A thin rubber sleeve in a cable gland has to be pressed evenly onto cables of 16.9 to 26 mm, and this part does the pressing when a nut is screwed up. Its datum is the rear face of the sleeve's 32 mm flange, which lies 1 mm deep in a 32.4 mm recess; the sleeve is 29 mm outside at the datum and 29.3 mm at 12.5, and ends in a round bead, 2.6 mm thick, 26.2 mm inside and centred at 14.2. The nut has a 34.4 mm thread core up to 10 mm behind the datum, a 36 mm relief, then a 40° ramp from 14.3 that narrows to 26.5 mm at 20, and it moves 9 mm forward. The part must stay in the nut when that is taken off, keep hold of the sleeve and open again; 20,000 a year, -60 to +80 °C.

The bead must move in by 4.65 mm, so I use 18 stiff fingers on thin hinges, moulded as one piece in PA6.

Each hinge is 0.65 mm thick and 3 long. From shank to catch the fingers are 2.4 to 3.1 mm thick, so the bending stays at the root. At full closing I estimate 1.3% strain in the hinges; some set is possible and needs testing.

The slots are 2.4 mm wide. Closing by 4.65 mm takes 4.65 x 2π / 18 = 1.6 mm out of each, which would leave 0.8 mm of bare rubber. Their outer part leans over by 50°, so each finger slides under its neighbour and covers the gap.

Knuckles of 35.5 mm flex in by 0.55 mm a side to pass the thread core, then spring out into the relief. Inside, each finger has a catch just ahead of the bead.

The slots are formed by ribs on the core, with 0.55° of draft, and two slides form the backs of the hinges.

The part in build123d (millimetres):

```python
"""Finger clamp."""

from math import radians, tan
from build123d import *

BEAD_BORE = 26.2
BEAD = 2.6
FLANGE_D = 32
ROOT_D, WAIST_D = 29, 29.3  # the thin, even sleeve on which the fingers lie
FINGERS, CLAMP_L, TIP_D, TIP_BORE, TIP_R = 18, 16.3, 32.8, 31.5, 0.4
SLOT_W = 2.4
SLOT_SLANT = 50  # behind a square land each slot leans over, so that the fingers lap as they close
SLOT_L, SLOT_DRAFT, SLOT_R = 14.9, 0.55, 0.3
LAP_D, LAP_T = 32.1, 2  # where the lean begins, and how far out it runs
LAP = LAP_T * tan(radians(SLOT_SLANT))
SLOT = [(-LAP_T, -SLOT_W / 2), (0, -SLOT_W / 2), (LAP_T, LAP - SLOT_W / 2),
        (LAP_T, LAP + SLOT_W / 2), (0, SLOT_W / 2), (-LAP_T, SLOT_W / 2)]
HOOP_L, HINGE_L, HINGE_T, HINGE_R = 1.2, 3, 0.65, 0.4  # the slender hoop rolls on its rounded edge
SHANK_D, SHANK_FROM, SHANK_TO = 34, 6, 10  # keeps a finger straight when its tip has passed the nut's throat
KNUCKLE_D, KNUCKLE_AT = 35.5, 10.5  # keeps the clamp in the back nut
BROW_D, BROW_AT, BROW_R = 35.4, 14, 2  # the tip's taper begins here
CATCH_AT, CATCH_L, CATCH_R = 12.5, 1.1, 1  # each finger catches behind the seal's bead


def half_section(*outline):
    """Adds the outline, right of the axis, to the open sketch."""
    return Polygon(*[(d / 2, z) for d, z in outline], align=None)


def corners(sketch, *places):
    """The sketch's vertices at these (diameter, z)."""
    return [sketch.vertices().sort_by_distance((d / 2, z))[0] for d, z in places]


def finger_bore(z):
    return ROOT_D + (WAIST_D - ROOT_D) * z / CATCH_AT


slotted = True

root, neck = [(finger_bore(z) + 2 * HINGE_T, z) for z in (HOOP_L, HOOP_L + HINGE_L)]
with BuildPart() as slot:
    with BuildSketch(Plane.XY.offset(CLAMP_L)):
        Polygon(*SLOT, align=None)
    extrude(amount=-SLOT_L, taper=SLOT_DRAFT)
    fillet(slot.edges().group_by(Axis.Z)[0], SLOT_R)
with BuildPart() as clamp:
    with BuildSketch(Plane.XZ) as section:  # hoop, short hinge, stiff finger with a tapered tip
        half_section(
            (ROOT_D, 0), (FLANGE_D, 0), (FLANGE_D, HOOP_L), root, neck, (SHANK_D, SHANK_FROM),
            (SHANK_D, SHANK_TO), (KNUCKLE_D, KNUCKLE_AT), (BROW_D, BROW_AT), (TIP_D, CLAMP_L),
            (TIP_BORE, CLAMP_L), (BEAD_BORE + 2 * BEAD, CATCH_AT + CATCH_L), (WAIST_D, CATCH_AT))
        fillet(corners(section, (TIP_D, CLAMP_L)), TIP_R)
        fillet(corners(section, (BROW_D, BROW_AT)), BROW_R)
        fillet(corners(section, (WAIST_D, CATCH_AT)), CATCH_R)
        fillet(corners(section, (ROOT_D, 0), root, neck), HINGE_R)
    revolve()
    if slotted:
        with PolarLocations(LAP_D / 2, FINGERS):
            add(slot.part, mode=Mode.SUBTRACT)

result = clamp.part
```
